A plate under the door frame's head carries the outer pivot of a door closer's arm and the stop that ends the door's swing.

Datum: the pivot's axis, and the soffit's plane.
- The soffit's front edge is 36 mm from the axis, the door's face 136 mm. In front of the edge, space above the soffit's plane is free.
- The pivot pin has a 12 mm tail, riveted over to a 19 mm head 1.6 mm high. The pin's shoulder meets the plate 15.1 mm below the soffit, and the arm's eye, 42 mm across, turns 0.4 mm lower.
- The stop sits on the underside, 82 mm from the axis toward the door. It has a 10 mm stud, 6 mm long, and two M6 screws 20 mm to either side. It must fit turned round.
- The stop pushes sideways with 2.5 kN; the pin pulls back with 1.8 kN.
- Fixing is by M6 countersunk screws. Make 40,000 a year.

The pivot lies in front of the soffit, so the plate has to reach out to it. It is forged in C45, because a thick boss on a thin plate would waste much metal if cut from solid.

The plate is 8 mm thick. Its neck is 42 mm wide, and the pin's side pull bends it with 1.8 kN × 58 mm = 104 N·m, about 44 MPa. Behind the neck it widens to 76 mm for the stop's holes and four of the five frame screws.

The 56 mm boss rises 5 mm above the soffit's plane, using the free space in front of the edge. That gives the pin 17 mm of grip. The rivet head lies in a recess 22 mm wide and 3 mm deep. A central 10.4 mm hole with an M6 hole on each side takes the stop either way round.

The model, in FreeCAD:

```python
"""Soffit plate. The pivot's axis is z, and +y points to the door. z = 0 is the parting line, 4 mm below the soffit's plane.

MAIN_TOP, PLATE_Z and PLATE_BOSS_TOP are heights above a level 126.5 mm below the soffit.
"""

import math
import FreeCAD as App
import Part
from FreeCAD import Vector

FORGE_DRAFT, FORGE_R = 7, 1.8
MAIN_TOP = 100
EYE_T = 10
EYE_D = (42, 36)
PIN_TAIL = 12
END_PLAY = 0.4
BUSH_WALL = 1
PLATE_Z, PLATE_T, PLATE_W, PLATE_BACK, PLATE_FRONT = 118.5, 8, 76, 132, 70
PLATE_BOSS_D, PLATE_BOSS_TOP = 56, 131.5
PLATE_NECK, RIVET_RECESS = 42, (22, 3)
PLATE_HOLES = [(side * x, y) for side in (1, -1) for x, y in ((29, 122.5), (19, 107))] + [(0, 60)]
STOP_Y = 82
STOP_SCREW_X = 20
STUD_HOLE = 10.4


def tan(degrees):
    return math.tan(math.radians(degrees))


SOFFIT_Z = PLATE_Z + PLATE_T / 2
PIN_L = BUSH_WALL + EYE_T + END_PLAY
PLATE_FOOT = MAIN_TOP + PIN_L - SOFFIT_Z
PLATE_TOP = PLATE_BOSS_TOP - SOFFIT_Z
CSK_D, M6_CLEAR = 13.44, 6.6  # ISO 10642 M6


def turned(profile):
    """The solid of revolution about z of a list of (radius, z)."""
    points = [Vector(r, 0, z) for r, z in profile]
    face = Part.Face(Part.makePolygon(points + points[:1]))
    return face.revolve(Vector(0, 0, 0), Vector(0, 0, 1), 360)


def rounded(corners, inset, z):
    """A closed wire at height z, moved in by inset, through counterclockwise corners (x, y, radius).

    The radius is negative at an inside corner and 0 at a sharp one.
    """
    points = [Vector(x, y, z) for x, y, _ in corners]
    pieces = []
    for i, (_, _, radius) in enumerate(corners):
        before = (points[i] - points[i - 1]).normalize()
        after = (points[(i + 1) % len(points)] - points[i]).normalize()
        n1 = Vector(-before.y, before.x, 0)
        n2 = Vector(-after.y, after.x, 0)
        miter = (n1 + n2) * (1 / (1 + n1.dot(n2)))
        if radius == 0:
            pieces.append([points[i] + miter * inset])
        else:
            centre = points[i] + miter * radius
            r = radius - inset
            middle = miter * (1 / miter.Length)
            pieces.append([centre - n1 * r, centre - middle * r, centre - n2 * r])

    edges = []
    for i, piece in enumerate(pieces):
        if len(piece) == 3:
            edges.append(Part.Arc(*piece).toShape())
        edges.append(Part.LineSegment(piece[-1], pieces[(i + 1) % len(pieces)][0]).toShape())
    return Part.Wire(edges)


def drafted(corners, height, edge=FORGE_R):
    """An outline drawn up or down from the parting line, with draft and a round edge."""
    h = abs(height)
    half = Part.makeLoft([rounded(corners, 0, 0), rounded(corners, h * tan(FORGE_DRAFT), h)], True, True)
    top = max(half.Faces, key=lambda f: f.CenterOfMass.z)
    half = half.makeFillet(edge, top.Edges)
    return half if height > 0 else half.mirror(Vector(0, 0, 0), Vector(0, 0, 1))


def plate_forging():
    """With 1 mm of stock under the boss."""
    half = [
        (PLATE_NECK / 2, 0, 0),
        (PLATE_NECK / 2, PLATE_FRONT - 12, -14),
        (PLATE_W / 2, PLATE_FRONT + 2, 14),
        (PLATE_W / 2, PLATE_BACK, 5),
    ]
    outline = half + [(-x, y, radius) for x, y, radius in reversed(half)]

    r = PLATE_BOSS_D / 2
    boss = turned([(0, PLATE_FOOT - 1), (EYE_D[0] / 2 - 2, PLATE_FOOT - 1), (r, 0), (r - PLATE_TOP * tan(FORGE_DRAFT), PLATE_TOP), (0, PLATE_TOP)])
    boss = boss.makeFillet(3, [e for e in boss.Edges if isinstance(e.Curve, Part.Circle) and abs(e.Curve.Center.z) > 1])

    plate = boss.multiFuse([drafted(outline, PLATE_T / 2), drafted(outline, -PLATE_T / 2)])
    roots = [
        e
        for e in plate.Edges
        if isinstance(e.Curve, Part.Circle)
        and abs(abs(e.Curve.Center.z) - PLATE_T / 2) < 0.01
        and r - 6 < e.Curve.Radius < r
    ]
    return plate.makeFillet(3, roots[::-1])


# the stock under the boss is faced off
stock = Part.makeCylinder(PLATE_BOSS_D, 5, Vector(0, 0, PLATE_FOOT - 5))
plate = plate_forging().cut(stock)

bore = Part.makeCylinder(PIN_TAIL / 2, PLATE_TOP - PLATE_FOOT + 2, Vector(0, 0, PLATE_FOOT - 1))
recess = Part.makeCylinder(RIVET_RECESS[0] / 2, RIVET_RECESS[1], Vector(0, 0, PLATE_TOP - RIVET_RECESS[1]))
plate = plate.cut(bore.fuse(recess))

for x, y in PLATE_HOLES:
    soffit = Vector(x, y, -PLATE_T / 2)
    hole = Part.makeCylinder(M6_CLEAR / 2, PLATE_T + 1, soffit)
    plate = plate.cut(hole.fuse(Part.makeCone(CSK_D / 2, 0, CSK_D / 2, soffit)))

# stud and M6 holes take the stop either way round
for x, d in ((0, STUD_HOLE), (-STOP_SCREW_X, 6), (STOP_SCREW_X, 6)):
    plate = plate.cut(Part.makeCylinder(d / 2, PLATE_T + 2, Vector(x, STOP_Y, -PLATE_T / 2 - 1)))

result = plate.removeSplitter()
Part.show(result)
```
